Below a robot's knee, a shin tube has to be carried by the cradle that holds the knee servo. This bracket makes the corner between them; 16 are needed a year.

Positions are in mm from the knee axis: x along the shin, y along the knee axis from the shin's middle, z square to both.
- The cradle's flat face is at z = 14, with M2.5 threads at x = 21.1 and 32.1, y = ±6. Cradle and servo end at x = 37.6.
- The shin's end flange is 22 in diameter and 2.5 thick, square to x and centred on y = z = 0. It has a pilot 6 in diameter and 1.5 long, and two M2.5 × 6 screws at z = ±8.5.
- The thigh's fork leaves room for y = ±14.
- With the knee servo stalled, the corner sees a bending moment of 2.3 N m.

The corner's bend settles the thickness. At 28 mm wide and 2 mm thick, it has a section modulus of 28 × 2² / 6 = 18.7 mm³, so 2.3 N m gives 123 MPa. The alloy, 5052-H32, yields at 160 to 190. In 1.5 mm sheet the stress would be 219 MPa and the corner would stay bent.

One fold makes the part: a leg on the cradle's face with four 2.7 mm clearance holes, and an end wall for the shin. The two holes nearest the corner are the part's weak spot, and they settle the width. A bracket 24 mm wide would keep 18.6 mm there, and a full stall could reach 185 MPa, 25 MPa above the alloy's lower yield, so the leg could stay bent. The bracket is therefore 28 mm wide, all that the fork has room for: 22.6 mm remains beside the holes, the section modulus there is 22.6 × 2² / 6 = 15.1 mm³, and the stress is 153 MPa, 7 MPa below the lower yield. Clinch nuts behind the end wall receive the shin's screws. They stand 1.5 mm deep, so the wall's outer face is put at x = 41.5, which leaves 0.4 mm between nuts and cradle.

The wall runs down to z = −13.5, 5 mm past the lower nut's centre, and its free corners are rounded to 3 mm. A 6.2 mm hole takes the pilot. The blank is laser-cut, and the nuts' holes are drilled after folding.

The part in CadQuery (millimetres):

```python
"""Tibia bracket. x from the knee along the tube, z toward the cradle's face."""

import cadquery as cq

THICK = 2
CLEAR_M2_5 = 2.7
CLINCH_HOLE = 4.2
CLINCH_EDGE = 5  # from a clinch nut's centre to the sheet's edge; its maker asks for 4.8
SERVO_MIDDLE = -10.1
HUB_CIRCLE = 17
PILOT_HOLE = 6.2
BRACKET_WIDTH = 28  # all the room in the fork; at 24 a stall could bend the leg at its holes
CRADLE_FACE = 14
GRID_X = 11
GRID_Y = 12
JOINING_ROWS = (GRID_X, 2 * GRID_X)  # the two rows of the grid that take screws, from a cradle's middle
BRACKET_FROM, BRACKET_END, BRACKET_DROP, BRACKET_CORNER = 16, 41.5, HUB_CIRCLE / 2 + CLINCH_EDGE, 3

top = CRADLE_FACE + THICK
bracket = (
    cq.Workplane("XZ")
    .polyline([
        (BRACKET_FROM, CRADLE_FACE),
        (BRACKET_FROM, top),
        (BRACKET_END, top),
        (BRACKET_END, -BRACKET_DROP),
        (BRACKET_END - THICK, -BRACKET_DROP),
        (BRACKET_END - THICK, CRADLE_FACE),
    ])
    .close()
    .extrude(BRACKET_WIDTH / 2, both=True)
)

# the bend, outside and inside
bracket = bracket.edges("|Y and >X and >Z").fillet(2 * THICK)
bracket = bracket.edges(
    cq.selectors.NearestToPointSelector((BRACKET_END - THICK, 0, CRADLE_FACE))
).fillet(THICK)

bracket = bracket.edges("|X and <Z").fillet(BRACKET_CORNER)

bracket = (
    bracket.copyWorkplane(cq.Workplane("XY", origin=(0, 0, top)))
    .pushPoints([(x - SERVO_MIDDLE, y) for x in JOINING_ROWS for y in (-GRID_Y / 2, GRID_Y / 2)])
    .hole(CLEAR_M2_5)
)

# hub holes
bracket = (
    bracket.copyWorkplane(cq.Workplane("YZ", origin=(BRACKET_END, 0, 0)))
    .pushPoints([(0, 0)])
    .hole(PILOT_HOLE)
    .pushPoints([(0, -HUB_CIRCLE / 2), (0, HUB_CIRCLE / 2)])
    .hole(CLINCH_HOLE)
)

result = bracket
```
